A strut beside the leg ends in an ankle joint and must hand its load to the floor and to a boot. This bracket links joint and boot. Datum: the ankle's centre, 75 mm above the floor.

- Joint: a tail 20 mm wide with a flat face 12 mm inboard. M5 screws at 34 and 45 mm below the datum.
- Boot: its heel's side is 29 mm inboard. A slot 47 mm wide runs across the heel's underside, in line with the ankle, and is cut as deep as bracket and tread are thick. Four M5 screws enter the heel from below, 54 and 96 mm inboard and 12 mm either side of the middle.
- A rubber tread 6 mm thick goes between bracket and floor.
- With the heel on the ground, the floor bears the strut. With it raised, 350 N hangs on the heel's screws.
- Wet floors, dirt and knocks.
- 20 a year.

The raised heel decides the thickness. The strut then pulls down 54 mm from the nearer screws: 350 x 54 = 18.9 N m. Across two 6 mm holes a 46 mm wide foot has 34 mm left. In 3 mm sheet that would mean 370 MPa, over the 355 MPa yield of S355. At 4.76 mm it is 147 MPa.

The blank is laser-cut and bent once, with a 7 mm inside radius, and painted. The upright lies against the tail's inner face and stays clear of the heel's side. It is 20 mm wide at the top, like the tail, and widens to 46 mm at the bend. The flat of the foot is 86 mm long, with its lower face 6 mm above the floor, which is the tread's thickness.

CAD program (CadQuery, mm):

```python
"""Boot bracket. The origin is the ankle's centre; the foot reaches under the heel."""

import math
import cadquery as cq

ANKLE_Z = 75
CLEAR = {2.5: 2.9, 3: 3.4, 4: 4.5, 5: 5.5}
CLEVIS_W = 24
CLEVIS_TAIL = (8, 20, 55)
CLEVIS_SCREWS = (34, 45)
BRACKET_T, BRACKET_W, BRACKET_FOOT, BRACKET_Z, BRACKET_BEND = 4.76, 46, 86, 6, 7  # with the heel raised it carries the strut on the heel's screws alone
HEEL_HOLE = 6
HEEL_SCREWS = ((-54, -12), (-54, 12), (-96, -12), (-96, 12))


def polar(radius, angle):
    return radius * math.cos(math.radians(angle)), radius * math.sin(math.radians(angle))


def bracket_upright():
    half, top = CLEVIS_TAIL[1] / 2, -CLEVIS_SCREWS[0] + 9
    front = cq.Workplane("YZ", origin=(-CLEVIS_W / 2, 0, 0))
    plate = (
        front.polyline([
            (-BRACKET_W / 2, -BRACKET_LEG),
            (BRACKET_W / 2, -BRACKET_LEG),
            (BRACKET_W / 2, 14 - BRACKET_LEG),
            (half, top),
            (-half, top),
            (-BRACKET_W / 2, 14 - BRACKET_LEG),
        ])
        .close()
        .extrude(-BRACKET_T)
        .edges("|X")
        .filter(lambda e: e.Center().z > 1 - BRACKET_LEG)
        .fillet(5)
    )
    screws = front.pushPoints([(0, -z) for z in CLEVIS_SCREWS]).circle(CLEAR[5] / 2).extrude(-BRACKET_T)
    return plate.cut(screws)


def bracket_foot():
    """The bend and the flat under the heel, drawn from the side."""
    outer = BRACKET_BEND + BRACKET_T
    bend_x = -CLEVIS_W / 2 - outer
    outer_mid, inner_mid = polar(outer, -45), polar(BRACKET_BEND, -45)
    return (
        cq.Workplane("XZ")
        .moveTo(bend_x + outer, -BRACKET_LEG)
        .threePointArc((bend_x + outer_mid[0], -BRACKET_LEG + outer_mid[1]), (bend_x, -BRACKET_LEG - outer))
        .lineTo(bend_x - BRACKET_FOOT, -BRACKET_LEG - outer)
        .lineTo(bend_x - BRACKET_FOOT, -BRACKET_LEG - BRACKET_BEND)
        .lineTo(bend_x, -BRACKET_LEG - BRACKET_BEND)
        .threePointArc((bend_x + inner_mid[0], -BRACKET_LEG + inner_mid[1]), (bend_x + BRACKET_BEND, -BRACKET_LEG))
        .close()
        .extrude(BRACKET_W / 2, both=True)
    )


BRACKET_LEG = ANKLE_Z - BRACKET_Z - BRACKET_T - BRACKET_BEND

heel_holes = (
    cq.Workplane("XY", origin=(0, 0, -BRACKET_LEG))
    .pushPoints(HEEL_SCREWS)
    .circle(HEEL_HOLE / 2)
    .extrude(-(BRACKET_BEND + BRACKET_T))
)

result = bracket_upright().union(bracket_foot()).cut(heel_holes)
```
